The body carries a 5 kg tool along a belt-driven axis; one belt end pulls it with up to 570 N. Heights are from the axis's foot, widths from its centre plane.

- Two fixed 8 mm shafts at ±22, 29 high. On each run two rows of 4.5 mm balls, 45° above and below the horizontal, each backed by two steel pins 2.5 × 69.8 mm. Balls return 12.9 mm outboard of their row and 1.6 mm farther above or below the shafts. One row must be adjustable for play, by a further pin and a 1.5 mm spring strip.
- End caps turn the balls: M3 screws at ±13, 44 high and ±42, 29 high; 3 mm dowels at ±34, 45 high.
- Two belt holders, 23.6 wide, bear upward at 38.5 high on M5 × 10 screws at ±6.25. One, with its screws 15 mm from the body's middle, must shift 10 mm lengthwise; the other's screws are 18 mm to the far side of the middle.
- Tools use M6 nuts, 10 × 3.5 mm, at ±25.5.
- Between the legs the rail is 36 high. It reaches ±23.4 from 23.6 high upward, and below that slopes in to ±18.5 at 21 high. Two limit switches of 2 mm range, their tops 17.5 high, sense the underside of one leg.
- Each side takes a foil label, 58 × 20 mm, with its middle 37 high; one covers the adjusting screws.

Dry halls, 200 a year.

Ball ways, pin seats, return bores and tool slots all run lengthwise, so the body is a 6063 extrusion. It is cut 70 mm long for the 69.8 mm pins. An extrusion is not accurate enough for rolling contact, so the shafts' rooms and the ball ways keep 0.25 mm of stock, and the seats of the eight pins behind the balls stay solid. One broach then cuts both legs together, those seats 2.5 mm deep.

It is 95 mm wide and 32 mm high. The two legs reach outside the shafts and hold the return bores, with lips that keep the balls in when the body is off its rail. Behind one row is a pocket for the spring strip, with two M3 adjusting screws 40 mm apart from the side.

The tool slots have chambers of 10.6 × 4 mm under 2 mm lips, open at both ends for the nuts. The holder screws sit in 10 mm counterbores over a 4.5 mm floor, which leaves 5.5 mm of screw for the holder. One pair is round, the other slotted by 10 mm.

The part in CadQuery (millimetres):

```python
"""Carriage body."""

from math import cos, radians, sin
import cadquery as cq

PITCH = {2: 0.4, 2.5: 0.45, 3: 0.5, 4: 0.7, 5: 0.8, 6: 1}
CLEAR = {2: 2.4, 2.5: 2.7, 3: 3.4, 4: 4.5, 5: 5.5, 6: 6.6}
GUIDE_D, GUIDE_Y, GUIDE_Z = 8, 22, 29
BODY_L = 70
CARRIAGE_W = 95
CARRIAGE_H = 32
TOP_Z = 50.5
BOTTOM_Z = TOP_Z - CARRIAGE_H
LEG_Y, ROOF_Z, SEAT_Y, SEAT_Z, GUIDE_ROOM = 24.5, 37, 12.3, 38.5, 4.6
STRIP_Y, STRIP_DEPTH = 13, 0.4
T_SLOT_Y, T_GAP, T_WIDE, T_LIP, T_FLOOR, T_DEPTH = 25.5, 7.4, 10.6, 2, 6, 8.5  # for M6 slot nuts 10 x 3.5
FLUTE_Z, FLUTE_PITCH, FLUTE_COUNT, FLUTE_R = 39, 2.5, 4, 0.6
COUNTERBORE_D, COUNTERBORE_Z, HOLDER_SCREW_Y, FIXED_X, SLIDING_X, TAKE_UP = 10, 43, 6.25, -18, 15, 10
CAP_SCREWS = [(-42, GUIDE_Z), (-13, 44), (13, 44), (42, GUIDE_Z)]
CAP_THREAD = 9
CAP_DOWELS, CAP_DOWEL_D, CAP_DOWEL_L, CAP_DOWEL_CORE = [(-34, 45), (34, 45)], 3, 10, 2.8
CAP_DOWEL_PRESS = (CAP_DOWEL_D - 0.02, CAP_DOWEL_L / 2)
LABEL_L = 58
LABEL_H = 20
LABEL_R = 2.2
LABEL_Z = 37
RECESS_DEPTH = 0.7
BALL_D = 4.5
BALL_WAY_D = 5
BALL_PLAY = 0.005
CONTACT_ANGLE = 45
PIN_D = 2.5
PIN_PLAY = 0.1
PIN_ANGLE = 35
TURN_R, CIRCUIT_TILT = 6.5, 7
KEEPER_Y, KEEPER_RISE, BROACH_STOCK = 23.3, 5.3, 0.25  # lips that close each loaded row to 4.1 mm and keep its balls in
GIB_H = 13
GIB_T = 1.5
GIB_TRAVEL = 0.3
GIB_HEEL = 4.5
ADJUST_X = 20
ADJUST_RELIEF = 4
ROW_R = (GUIDE_D + BALL_D) / 2 + BALL_PLAY
ROW_Y, ROW_RISE = GUIDE_Y + ROW_R * cos(radians(CONTACT_ANGLE)), ROW_R * sin(radians(CONTACT_ANGLE))
PIN_REACH = (BALL_D + PIN_D) / 2
THRUST_Y = ROW_Y + PIN_REACH * cos(radians(CONTACT_ANGLE - PIN_ANGLE)) + PIN_D
THRUST_Z = GUIDE_Z - ROW_RISE - PIN_REACH * sin(radians(CONTACT_ANGLE - PIN_ANGLE))
GIB_Y = THRUST_Y + PIN_D / 2
CIRCUITS = [(side, up) for side in (-1, 1) for up in (-1, 1)]


def both_sides(half):
    """The corners of a symmetric outline from those of its right half."""
    return half + [(-u, *rest) for u, *rest in reversed(half)]


def outline(corners):
    """A polygon from corners (u, v) or (u, v, radius)."""
    face = cq.Face.makeFromWires(cq.Wire.makePolygon([cq.Vector(*c[:2]) for c in corners], close=True))
    for radius in sorted({c[2] for c in corners if len(c) > 2}):
        spots = [cq.Vector(*c[:2]) for c in corners if c[2:] == (radius,)]
        face = face.fillet2D(radius, [v for v in face.Vertices() if any((v.Center() - s).Length < 1e-4 for s in spots)])
    return cq.Sketch().face(face.outerWire())


def lengthwise():
    """The workplane on the body's rear end, with y and z as its axes."""
    return cq.Workplane("YZ", origin=(-BODY_L / 2, 0, 0))


def blind_hole(d, depth, core, drilled):
    """A hole along -x: d across to its depth, then the drill's size and point."""
    profile = [(0, 0), (0, d / 2), (-depth, d / 2), (-depth, core / 2), (-drilled, core / 2), (-drilled - 0.3 * core, 0)]
    return cq.Workplane("XY").polyline(profile).close().revolve(360, (0, 0, 0), (1, 0, 0))


def tapped_hole(d, depth, drilled):
    return blind_hole(d, depth, d - PITCH[d], drilled)


def cap_dowel_hole(d, depth):
    return blind_hole(d, depth, CAP_DOWEL_CORE, depth + 1)


def circuit_point(side, up, out):
    """y and z in a ball circuit's plane, so far out from its loaded row."""
    return side * (ROW_Y + out * cos(radians(CIRCUIT_TILT))), GUIDE_Z + up * (ROW_RISE + out * sin(radians(CIRCUIT_TILT)))


def pin_places(reach=PIN_REACH):
    angles = [radians(CONTACT_ANGLE + lean) for lean in (-PIN_ANGLE, PIN_ANGLE)]
    return [(side * (ROW_Y + reach * cos(a)), GUIDE_Z + up * (ROW_RISE + reach * sin(a))) for side, up in CIRCUITS for a in angles]


def t_slot(radius):
    """The corners of the slot on the +y side, from the outside inward."""
    roof, floor = TOP_Z - T_LIP, TOP_Z - T_FLOOR
    undercut = [(T_GAP / 2, roof), (T_WIDE / 2, roof), (T_WIDE / 2, floor), (T_GAP / 2, floor)]
    wall = [(T_GAP / 2, TOP_Z), *undercut, (T_GAP / 2, TOP_Z - T_DEPTH, radius)]
    return [(T_SLOT_Y + u, *rest) for u, *rest in both_sides(wall)]


def gib_way():
    # Two set screws rock the gib about its heel; its toe drives a thrust pin, and that one raceway pin toward the shaft
    top, bottom, heel = GUIDE_Z + GIB_H / 2 + GIB_TRAVEL, GUIDE_Z - GIB_H / 2 - GIB_TRAVEL, GUIDE_Z + GIB_HEEL
    front, back = GIB_Y - GIB_TRAVEL - BROACH_STOCK, GIB_Y + GIB_T + GIB_TRAVEL
    return outline([(front, bottom), (back, bottom, 0.4), (back, top, 0.4), (GIB_Y, top), (GIB_Y, heel), (front, heel)])


def carriage_section():
    edge, high, low = CARRIAGE_W / 2, GUIDE_Z + KEEPER_RISE, GUIDE_Z - KEEPER_RISE
    leg = [(LEG_Y - (ROOF_Z - high), ROOF_Z, 0.4), (LEG_Y, high), (LEG_Y, low), (KEEPER_Y, low - (LEG_Y - KEEPER_Y), 0.4), (KEEPER_Y, BOTTOM_Z, 0.4)]
    under = [(SEAT_Y, SEAT_Z, 0.4), (SEAT_Y, ROOF_Z, 0.4), *leg, (edge, BOTTOM_Z, 1), (edge, TOP_Z, 0.6)]
    return outline(both_sides(under + t_slot(0.4) + [(STRIP_Y + STRIP_DEPTH, TOP_Z), (STRIP_Y, TOP_Z - STRIP_DEPTH)]))


body = lengthwise().placeSketch(carriage_section()).extrude(BODY_L)

flutes = [(y, FLUTE_Z + k * FLUTE_PITCH) for y in (-CARRIAGE_W / 2, CARRIAGE_W / 2) for k in range(FLUTE_COUNT)]
body = body.cut(lengthwise().pushPoints(flutes).circle(FLUTE_R).extrude(BODY_L))

# lightening cavities
body = body.cut(lengthwise().pushPoints([(-41, 44.5), (41, 44.5)]).rect(7, 7).extrude(BODY_L).edges("|X").fillet(2.5))

# The shafts' rooms, ball ways and pin seats of both legs
for places, r in (
    ([(-GUIDE_Y, GUIDE_Z), (GUIDE_Y, GUIDE_Z)], GUIDE_ROOM),
    ([circuit_point(side, up, 0) for side, up in CIRCUITS], BALL_WAY_D / 2),
    ([circuit_point(side, up, 2 * TURN_R) for side, up in CIRCUITS], BALL_WAY_D / 2),
    (pin_places(PIN_REACH - PIN_PLAY / 2), (PIN_D + PIN_PLAY) / 2),
):
    body = body.cut(lengthwise().pushPoints(places).circle(r).extrude(BODY_L))

# The gib's way, and the thrust pin's way that opens into it
body = body.cut(lengthwise().placeSketch(gib_way()).extrude(BODY_L))
thrust_start = THRUST_Y - PIN_D - GIB_TRAVEL
body = body.cut(
    lengthwise()
    .center((thrust_start + GIB_Y) / 2, THRUST_Z + PIN_PLAY / 2)
    .slot2D(GIB_Y - thrust_start + PIN_D + PIN_PLAY, PIN_D + PIN_PLAY)
    .extrude(BODY_L)
)

label_recess = cq.Workplane("XY").box(LABEL_L + 1, 2 * RECESS_DEPTH, LABEL_H + 1).edges("|Y").fillet(LABEL_R + 0.5)
for side in (-1, 1):
    body = body.cut(label_recess.translate((0, side * CARRIAGE_W / 2, LABEL_Z)))

for d, floor in ((COUNTERBORE_D, COUNTERBORE_Z), (CLEAR[5], SEAT_Z)):
    body = body.cut(
        cq.Workplane("XY", origin=(0, 0, floor))
        .pushPoints([(FIXED_X, -HOLDER_SCREW_Y), (FIXED_X, HOLDER_SCREW_Y)])
        .circle(d / 2)
        .pushPoints([(SLIDING_X, -HOLDER_SCREW_Y), (SLIDING_X, HOLDER_SCREW_Y)])
        .slot2D(TAKE_UP + d, d)
        .extrude(TOP_Z - floor)
    )

for hole, places in (
    (tapped_hole(3, CAP_THREAD, CAP_THREAD + 1.5), CAP_SCREWS),
    (cap_dowel_hole(*CAP_DOWEL_PRESS), CAP_DOWELS),
):
    for y, z in places:
        placed = hole.translate((BODY_L / 2, y, z))
        body = body.cut(placed).cut(placed.mirror("YZ"))

# The gib takes up 0.1 mm of span either way; its screws are set at the works to 0.04 N m (7 N a ball) and sealed by the label
for d, depth in ((3, CARRIAGE_W / 2 - GIB_Y), (CLEAR[3], ADJUST_RELIEF)):
    body = body.cut(
        cq.Workplane("XZ", origin=(0, CARRIAGE_W / 2, GUIDE_Z))
        .pushPoints([(-ADJUST_X, 0), (ADJUST_X, 0)])
        .circle(d / 2)
        .extrude(depth)
    )

result = body
```
